- Job: close a toy quadcopter from below, carry its cell and stand on the floor. 200,000 a year.
- Datum: aircraft's middle on the floor, z up, nose at +y.
- Upper shell meets it at z 9.5, with a waist of 23 by 24 mm between hollows of 20 mm radius. Its lugs reach 5.3 mm outward of each motor axis, 2.7 mm wide, tops at z 10.55.
- Motors: 6.0 mm cans at x, y = ±17.75, feet at z 3.7. Two 0.5 mm leads leave each foot and rise to the board on the inward side.
- Cell: 15 mm wide, 7.5 mm thick, y −10.1 to 8.9, top at z 10.4.
- Board: underside z 12.2; a 1.6 mm hole at x 8.4, y −4 is free for location.
- Screws: 1.2 by 4.5 mm, heads 2.3 mm, at x ±9.8, y ±10, tips at z 15.8.
- Loads: 13.6 g aircraft falling 1 m. Motors and cell need air.

The cell sets the depth: its underside is at z 2.9, so a 1.1 mm floor puts the tub 1.8 mm above the ground. Short prongs under the four motor cups are the feet. The part is injection moulded in white ABS with 0.9 mm main walls.

Four ribs hold the cell's sides with 0.2 mm play. In each cup a ledge lies 0.2 mm below the can, above a well for the leads. They rise through a 1.7 mm channel, whose 3 mm funnel gathers them as the shell goes on.

A loop at each cup springs 0.3 mm over the upper shell's lug. Its legs are free for 4.45 mm, which keeps a 1 mm leg to about 2.3% strain. Screw pockets end at z 11.3 and leave 0.9 mm under the board.

A 1.4 mm pin enters the board's hole, so the shell closes one way only. Four tail vents and the cup windows are cut from below, without side cores.

The model, in CadQuery:

```python
"""Belly."""

from math import cos, hypot, radians, sin, sqrt, tan
import cadquery as cq

MOTOR_PITCH = 35.5
ARM = MOTOR_PITCH / sqrt(2)  # middle to motor shaft
SEAM = 9.5  # height of the joint between canopy and belly
WALL = 0.9  # the thinnest that ABS fills
DRAFT = 1
WAIST_X, WAIST_Y = 11.5, 12  # middle to flank, and to nose and tail
SCOOP_R = 20  # the hollow sides, in plan
SCOOP_LEAN = 2  # their slope at the seam
HULL_R = 24  # the hull ends inside the pods
COLLAR_TOP = 16.6
LIP_T = 0.9
LUG_H = 1.05
TUB_Z, TUB_FLAT = 1.8, 8.4  # underside, and half the width of its flat
TUB_BULGE_R = 24  # its sides, in plan
TUB_R, TUB_SLOPE = 5.5, 60
FLOOR = 1.1  # of the tub and the cups
STIFFENER = 0.4  # a rib inside the middle of each flank and the nose leads the melt up to the seam
ARM_Z = 7.3  # underside of the arms
BELLY_FLANK_R, BELLY_NOSE_R, BELLY_TAIL_R = 22, 12, 22
BELLY_EDGE_R = 1.3
BAND_D = 8.9
CUP_TOP_D, CUP_FOOT_D, CUP_Z = 8.3, 7.85, 2
CUP_BORE_D, CUP_MOUTH_D, MOTOR_PLAY = 6.2, 7, 0.2  # round the can's foot, at the seam, and between the can and its ledge
CUP_WINDOW_W, CUP_WINDOW_IN, CUP_WINDOW_TOP = 1.45, 2.2, 3.8
WELL_D, WELL_Z = 5, CUP_Z + FLOOR  # room for the leads under the motor
DUCT_OUT, DUCT_W = 4.7, 3.6  # rib on the inner side of each cup
CHANNEL_OUT, CHANNEL_W, CHANNEL_Z = 3.75, 1.7, CUP_Z + WALL  # the leads' way under the can's rim and up inside the rib
FUNNEL_W, FUNNEL_Z = 3, 7  # gathers the leads into the channel as the belly goes on
PRONG_IN, PRONG_OUT, PRONG_W = 2.7, 3.7, 2.3
LOOP_IN, LOOP_OUT, LOOP_TOP = 5, 6, 11.9  # legs and crossbar are thick enough to fill
LOOP_W, LOOP_GAP = 5.6, 3.1
LOOP_Z, LOOP_ROOT = 5.4, 6.3  # above the root the legs stand free of the cup, long enough to spring over the lug at 2% strain
LATCH_PLAY = 0.2  # over the lug; the screws close the seam
VENTS, VENT_W, VENT_PITCH = 4, 2, 3.2
VENT_TOP, VENT_RAMP_Z, VENT_RAMP_IN = 6.6, 4.3, 1.1  # each slot begins with a ramp in the wall
VENT_END = 9  # the slots end in the floor, this far from the middle
CRADLE_Y, CRADLE_L, CRADLE_TOP, CELL_PLAY = 4, 4, 6.2, 0.2  # four ribs beside the cell; the nose and tail walls stop its ends
KEY_PIN_D = 1.4
KEY_PIN_TOP = 13.8
SCREW_X, SCREW_Y = 9.8, 10
POST_D, POST_FLOOR, POCKET_D, SCREW_HOLE_D = 4.35, 0.9, 2.5, 1.4
BOARD_Z = 12.2
CELL_W = 15
CELL_Z = TUB_Z + FLOOR
KEY_PIN = ((CELL_W + KEY_PIN_D) / 2 + CELL_PLAY, -CRADLE_Y)
MOTOR_L = 12
MOTOR_Z = COLLAR_TOP - LIP_T
PODS = [cq.Location((0, 0, 0), (0, 0, 1), angle) * cq.Location((ARM, 0, 0)) for angle in (45, 135, 225, 315)]  # x points outward along each arm
TAIL_AXIS = cq.Location((0, -WAIST_Y - SCOOP_R, 0), (0, 0, 1), -90)  # the middle of the tail's hollow
SCREWS = [cq.Location((x * SCREW_X, y * SCREW_Y, 0)) for x, y in ((1, 1), (-1, 1), (-1, -1), (1, -1))]


def placed(body, places):
    """Separate copies of a body, one at each place."""
    return cq.Workplane(obj=cq.Compound.makeCompound([body.val().moved(place) for place in places]))


def turn_z(body, angle):
    """A body turned about the z axis."""
    return body.rotate((0, 0, 0), (0, 0, 1), angle)


def above(body, z):
    """What lies above a height."""
    return body.intersect(cq.Workplane("XY", origin=(0, 0, z)).box(100, 100, 50, centered=(True, True, False)))


def touches(edge, tools):
    """Whether the middle of an edge lies on one of the tools."""
    middle = cq.Vertex.makeVertex(*edge.positionAt(0.5).toTuple())
    return any(middle.distance(tool) < 0.005 for tool in tools)


def turned(points, rounds=()):
    """A solid of revolution about z from (radius, z) corners; rounds: (corner number, radius)."""
    profile = cq.Sketch().polygon([*points, points[0]])
    for corner, radius in rounds:
        nearest = cq.selectors.NearestToPointSelector((*points[corner], 0))
        profile = profile.reset().vertices(nearest).fillet(radius).reset()
    return cq.Workplane("XZ").placeSketch(profile).revolve(360, (0, 0, 0), (0, 1, 0))


def bar(x0, x1, width, z0, z1, taper=DRAFT, corner=0):
    """A block along x that stands on z0 and narrows toward z1."""
    length, height = abs(x1 - x0), abs(z1 - z0)
    if taper < 0:  # drawn at its wide end
        flare = 2 * height * tan(radians(-taper))
        length, width = length + flare, width + flare
        z0, z1 = z1, z0
    profile = cq.Sketch().rect(length, width)
    if corner:
        profile = profile.vertices().fillet(corner).reset()
    plane = cq.Plane(origin=((x0 + x1) / 2, 0, z0), xDir=(1, 0, 0), normal=(0, 0, z1 - z0))
    return cq.Workplane(plane).placeSketch(profile).extrude(height, taper=abs(taper))


def scoop(curve_r, far_z, inset):
    """One hollow side about its own axis: near upright at the seam, it curves away on curve_r toward far_z."""
    way = 1 if far_z > SEAM else -1
    mid_r, mid_z = SCOOP_R + curve_r * cos(radians(SCOOP_LEAN)), SEAM - way * curve_r * sin(radians(SCOOP_LEAN))
    arc = [(mid_r - sqrt((curve_r - inset) ** 2 - (z - mid_z) ** 2), z) for z in (SEAM - way, (SEAM + far_z) / 2, far_z)]
    return (
        cq.Workplane("XZ")
        .moveTo(*arc[0])
        .threePointArc(arc[1], arc[2])
        .lineTo(0, far_z)
        .lineTo(0, SEAM - way)
        .close()
        .revolve(360, (0, 0, 0), (0, 1, 0))
    )


def hull(blank, flank_r, nose_r, tail_r, far_z, edge_r, inset):
    """Scoops flanks, nose and tail out of a round blank and blends the edges that this leaves."""
    body, scoops = blank, []
    for heading, waist, curve_r in ((0, WAIST_X, flank_r), (180, WAIST_X, flank_r), (90, WAIST_Y, nose_r), (270, WAIST_Y, tail_r)):
        side = turn_z(scoop(curve_r, far_z, inset).translate((waist + SCOOP_R, 0, 0)), heading)
        body = body.cut(side)
        scoops.append(side.val())

    def is_blended(edge):
        middle = edge.positionAt(0.5)
        return abs(middle.z - SEAM) > 0.1 and hypot(middle.x, middle.y) < HULL_R - 0.1 and touches(edge, scoops)

    return body.edges().filter(is_blended).fillet(edge_r - inset)


def belly_hull(inset=0):
    """The tub and arms as one solid; with an inset, the room inside them."""
    slope = radians(TUB_SLOPE)
    neck_r = (ARM_Z - TUB_Z) / (1 - cos(slope)) - TUB_R
    start = (TUB_FLAT, TUB_Z + inset)
    turn = (TUB_FLAT + (TUB_R - inset) * sin(slope), TUB_Z + TUB_R - (TUB_R - inset) * cos(slope))
    end = (TUB_FLAT + (TUB_R + neck_r) * sin(slope), ARM_Z + inset)
    tub_mid = (TUB_FLAT + (TUB_R - inset) * sin(slope / 2), TUB_Z + TUB_R - (TUB_R - inset) * cos(slope / 2))
    neck_mid = (end[0] - (neck_r + inset) * sin(slope / 2), ARM_Z - neck_r + (neck_r + inset) * cos(slope / 2))
    axis_x, far = TUB_FLAT - TUB_BULGE_R, HULL_R + TUB_FLAT
    half = (
        cq.Workplane("XZ")
        .moveTo(*start)
        .threePointArc(tub_mid, turn)
        .threePointArc(neck_mid, end)
        .lineTo(far, end[1])
        .lineTo(far, SEAM)
        .lineTo(axis_x, SEAM)
        .lineTo(axis_x, start[1])
        .close()
        .revolve(360, (axis_x, 0, 0), (axis_x, 1, 0))
        .intersect(cq.Workplane("XY").box(100, 200, 100, centered=(False, True, True)))
    )
    bowl = half.union(half.mirror("YZ")).intersect(cq.Workplane("XY").circle(HULL_R).extrude(SEAM + 1, both=True))
    return hull(bowl, BELLY_FLANK_R, BELLY_NOSE_R, BELLY_TAIL_R, TUB_Z + inset - 0.2, BELLY_EDGE_R, inset)


def cup():
    """The outside of one motor cup up to the seam, with its lead duct, its prongs and the cheeks of its latch loop."""
    pod = turned([(0, SEAM), (BAND_D / 2, SEAM), (BAND_D / 2 - 0.04, ARM_Z + 0.2), (CUP_TOP_D / 2, ARM_Z - 0.1), (CUP_FOOT_D / 2, CUP_Z), (0, CUP_Z)], [(2, 0.5), (4, 0.25)])
    pod = pod.union(bar(-DUCT_OUT, 0, DUCT_W, ARM_Z + 0.5, CUP_Z + 0.3, corner=0.6))
    prong = bar(PRONG_IN, PRONG_OUT, PRONG_W, CUP_Z + 0.3, 0, 1.5 * DRAFT, 0.3)
    for angle in (0, 90, 180, 270):
        pod = pod.union(turn_z(prong, angle))
    cheeks = bar(0, LOOP_OUT, LOOP_W, SEAM, LOOP_Z, DRAFT / 2, 0.4).edges("<Z").fillet(0.3)
    return pod.union(cheeks.cut(bar(-1, 2, LOOP_W + 1, SEAM, LOOP_Z - 1)))


def loop():
    """The arch of one latch loop, above the seam."""
    arch = bar(LOOP_IN, LOOP_OUT, LOOP_W, SEAM, LOOP_TOP, DRAFT / 2, 0.4).union(bar(LOOP_IN, LOOP_OUT - 0.4, LOOP_W, SEAM, LOOP_TOP, DRAFT / 2))
    face = cq.Sketch().rect(LOOP_W + 0.2, 2 * (LOOP_TOP - SEAM)).vertices().fillet(1).reset()
    return arch.intersect(cq.Workplane("YZ", origin=(0, 0, SEAM)).placeSketch(face).extrude(LOOP_OUT + 1))


def cup_room():
    """The inside of one cup: a ledge stops the motor above a well, and a funnel leads into the channel for its leads"""
    ledge, floor = MOTOR_Z - MOTOR_L - MOTOR_PLAY, ARM_Z + WALL
    room = turned([(0, SEAM), (CUP_MOUTH_D / 2 + 0.05, SEAM), (CUP_MOUTH_D / 2, floor - 0.2), (CUP_TOP_D / 2 - WALL, FUNNEL_Z), (CUP_BORE_D / 2, ledge),
                   (WELL_D / 2, ledge), (WELL_D / 2 - 0.02, WELL_Z), (0, WELL_Z)])
    side = [(CHANNEL_W / 2, CHANNEL_Z), (CHANNEL_W / 2 + 0.05, FUNNEL_Z), (FUNNEL_W / 2, floor + 0.1), (FUNNEL_W / 2 + 0.02, SEAM)]
    channel = (
        cq.Workplane("YZ", origin=(-0.3, 0, 0))
        .polyline([*side, *[(-y, z) for y, z in reversed(side)]])
        .close()
        .extrude(-CHANNEL_OUT)
    )
    return room.union(channel.intersect(bar(-CHANNEL_OUT, 0, CUP_MOUTH_D, CHANNEL_Z, SEAM, -DRAFT / 2)))


def cup_windows():
    """What is cut into one cup from below: four windows, and the eye of the latch loop."""
    flare = CUP_WINDOW_W / CUP_FOOT_D
    window = (
        cq.Workplane("XY", origin=(0, 0, CUP_Z - 0.1))
        .polyline([(r, side * r * flare) for r, side in ((CUP_WINDOW_IN, -1), (BAND_D / 2, -1), (BAND_D / 2, 1), (CUP_WINDOW_IN, 1))])
        .close()
        .extrude(CUP_WINDOW_TOP - CUP_Z + 0.1, taper=DRAFT)
    )
    cuts = bar(0, LOOP_OUT + 1, LOOP_GAP + 0.15, LOOP_Z - 0.5, SEAM + LUG_H + LATCH_PLAY).cut(
        turned([(0, LOOP_Z - 1), (BAND_D / 2 - 0.1, LOOP_Z - 1), (BAND_D / 2 + 0.05, LOOP_TOP), (0, LOOP_TOP)])
    )
    for angle in (45, 135, 225, 315):
        cuts = cuts.union(turn_z(window, angle))
    return cuts


def latch_slots():
    """The gaps between the cups and the legs of their loops"""
    lean = (SEAM - LOOP_ROOT) * tan(radians(DRAFT / 2))
    slot = bar(1, LOOP_IN, LOOP_W + 1, SEAM, LOOP_ROOT, DRAFT / 2).edges("<Z").edges(">X").fillet(0.3)
    slot = slot.cut(turned([(0, LOOP_Z), (LOOP_IN, LOOP_Z), (LOOP_IN, LOOP_ROOT), (BAND_D / 2 + lean, LOOP_ROOT), (BAND_D / 2, SEAM), (0, SEAM)], [(3, 0.3)]))
    return placed(slot, PODS)


def posts():
    """Four posts that carry the board"""
    return placed(turned([(0, TUB_Z), (POST_D / 2 + 0.1, TUB_Z), (POST_D / 2, BOARD_Z), (0, BOARD_Z)], [(2, 0.3)]), SCREWS)


def screw_pockets():
    head_z = BOARD_Z - POST_FLOOR
    pocket = turned([(0, TUB_Z), (POCKET_D / 2 + 0.08, TUB_Z), (POCKET_D / 2, head_z), (SCREW_HOLE_D / 2 + 0.02, head_z), (SCREW_HOLE_D / 2, BOARD_Z), (0, BOARD_Z)])
    return placed(pocket, SCREWS)


def belly_outside():
    pockets = screw_pockets()
    tools = pockets.solids().vals()

    def is_rim(edge):
        return edge.geomType() != "LINE" and edge.positionAt(0.5).z < ARM_Z and touches(edge, tools)

    outside = belly_hull().union(above(posts(), SEAM)).cut(pockets)
    outside = outside.edges().filter(is_rim).fillet(0.25)
    return outside.union(above(key_pin(), SEAM)).union(placed(cup(), PODS)).union(placed(loop(), PODS))


def cradle():
    """Two ribs with a lead-in stand square to each flank beside the cell"""
    side, flank = CELL_W / 2 + CELL_PLAY, (WAIST_X + SCOOP_R, 0)
    places = [
        cq.Location(cq.Plane(origin=(x, y, 0), xDir=(flank[0] - x, flank[1] - y, 0), normal=(0, 0, 1)))
        for x, y in ((side, CRADLE_Y), (side, -CRADLE_Y))
    ]
    right = placed(bar(-1, CRADLE_L, WALL, CRADLE_TOP, TUB_Z, -DRAFT / 2), places)
    ribs = right.union(right.mirror("YZ"))
    for z, flare in ((TUB_Z, DRAFT / 2), (CRADLE_TOP - 0.4, 30)):
        ribs = ribs.cut(bar(-side, side, 2 * WAIST_Y, z, CRADLE_TOP + 0.1, -flare))
    return ribs


def key_pin():
    """It stands on the right rear rib of the cradle"""
    tip_r = KEY_PIN_D / 2 - 0.05
    pin = turned([(0, TUB_Z + WALL / 2), (KEY_PIN_D / 2 + 0.05, TUB_Z + WALL / 2), (tip_r, KEY_PIN_TOP - 0.5), (tip_r - 0.2, KEY_PIN_TOP), (0, KEY_PIN_TOP)])
    return pin.translate((*KEY_PIN, 0))


def belly_room():
    back_r = SCOOP_R + VENT_RAMP_IN + WALL  # the tail is thickened behind the vents' ramps
    backing = turned([(0, 0), (0, VENT_TOP), (SCOOP_R + WALL, VENT_TOP), (back_r, VENT_RAMP_Z + 0.2), (back_r + 0.1, 0)], [(3, 0.5)])
    behind_vents = bar(-VENTS * VENT_PITCH / 2, VENTS * VENT_PITCH / 2, 3 * WAIST_Y, TUB_Z, SEAM)
    room = above(belly_hull(WALL), CELL_Z)
    room = room.cut(placed(backing, [TAIL_AXIS]).intersect(behind_vents))
    room = room.cut(posts()).cut(cradle()).cut(key_pin())
    for waist, heading in ((WAIST_X, 0), (WAIST_Y, 90), (WAIST_X, 180)):
        room = room.cut(turn_z(bar(waist - WALL - STIFFENER, waist, WALL, SEAM, TUB_Z, -DRAFT / 2), heading))
    return room.union(placed(cup_room(), PODS))


def belly_openings():
    """The tub's vents, whose ramps follow the hollow of the tail, and the cups' windows; all are formed from below."""
    ramp = turned([(SCOOP_R, VENT_TOP), (SCOOP_R, 0), (SCOOP_R + WAIST_Y, 0), (SCOOP_R + WAIST_Y, VENT_RAMP_Z), (SCOOP_R + VENT_RAMP_IN, VENT_RAMP_Z)])
    places = [cq.Location(((i - (VENTS - 1) / 2) * VENT_PITCH, -WAIST_Y - VENT_END, 0)) for i in range(VENTS)]
    vents = placed(bar(-VENT_W / 2, VENT_W / 2, 2 * WAIST_Y, TUB_Z - 0.1, VENT_TOP + 1), places)
    return vents.intersect(placed(ramp, [TAIL_AXIS])).union(placed(cup_windows(), PODS))


result = belly_outside().cut(belly_room()).cut(belly_openings()).cut(latch_slots())
```
